One of two inner legs of a scissor-type desk riser. It runs from a sliding bar under the work top down to a cross tube on the desk. Positions are from the crossing pivot.

- Crossing: takes a steel journal, 11.9 mm across and 19.8 mm long, which is clamped in the leg.
- Upper pivot, 235 mm away: two flanged plastic bushes, 14.1 mm across, one pressed in from each side. The neighbours stand 22.6 mm apart, and the flanges take 2 mm of that.
- Lower end, 278 mm the other way: joined rigidly to a 20 mm round steel tube lying across.
- The board's underside is 13.5 mm above the upper pivot while the leg swings from 1.6 to 43.6°.
- Loads: 150 N upwards at the foot; 1,250 N along the leg, acting 53 mm to one side of its middle at the crossing.
- Indoor use; 40,000 a year.

The sideways offset of the long force sets the section. It bends the leg by 1,250 N × 53 mm = 66 N m, just where the journal's hole weakens the side walls.

I take 20 x 20 x 1.5 mm square tube. At the 12 mm hole its sideways modulus is about 287 mm³, so 230 MPa if one half of the leg takes all the moment. The foot load adds 75 MPa and the direct force 18 MPa. The sum, about 325 MPa, rules out mild steel; S355 carries it.

The 20 mm width lets the 19.8 mm journal be clamped, and leaves 0.6 mm of play at the bushes, which press into 14 mm holes.

The upper end is rounded to 11.5 mm about its pivot. A square end of that length would have corners 15.2 mm out and strike the board. The lower end is sawn 5 mm short of the cross tube's axis and notched to its 10 mm radius for welding. A 4 mm vent lies beside that closed end. Sawing, drilling and milling make it all from stock tube.

The part in CadQuery (millimetres):

```python
"""Inner leg."""

import cadquery as cq

LEG, LEG_WALL, LEG_CORNER = 20, 1.5, 2.5
UPPER, LOWER = 235, 278  # from the crossing to the end pivots, alike on all legs so that the top stays level
FOOT_D = 20
FOOT_SADDLE = 5  # the inner legs are sawn off so far from the foot tube's axis
VENT_D, VENT_AT, VENT_DROP = 4, 14, 4
LEG_END_R = 11.5  # the inner legs' upper ends swing clear of the board
BUSH_HOLE = 14
SPACER_HOLE = 12


def leg_tube(start, end):
    plane = cq.Workplane("YZ", origin=(start, 0, 0))
    inside = LEG - 2 * LEG_WALL
    outer = plane.rect(LEG, LEG).extrude(end - start).edges("|X").fillet(LEG_CORNER)
    bore = plane.rect(inside, inside).extrude(end - start).edges("|X").fillet(LEG_CORNER - LEG_WALL)
    return outer.cut(bore)


# the tube starts beyond its upper end, which the slot then rounds off
leg = leg_tube(-UPPER - LEG, LOWER - FOOT_SADDLE).intersect(
    cq.Workplane("XZ")
    .center((LOWER - UPPER) / 2, 0)
    .slot2D(UPPER + LOWER + 2 * LEG_END_R, 2 * LEG_END_R)
    .extrude(LEG, both=True)
)

for x, z, d in ((-UPPER, 0, BUSH_HOLE), (0, 0, SPACER_HOLE), (LOWER - VENT_AT, -VENT_DROP, VENT_D), (LOWER, 0, FOOT_D)):
    leg = leg.cut(cq.Workplane("XZ").center(x, z).circle(d / 2).extrude(LEG, both=True))

result = leg
```
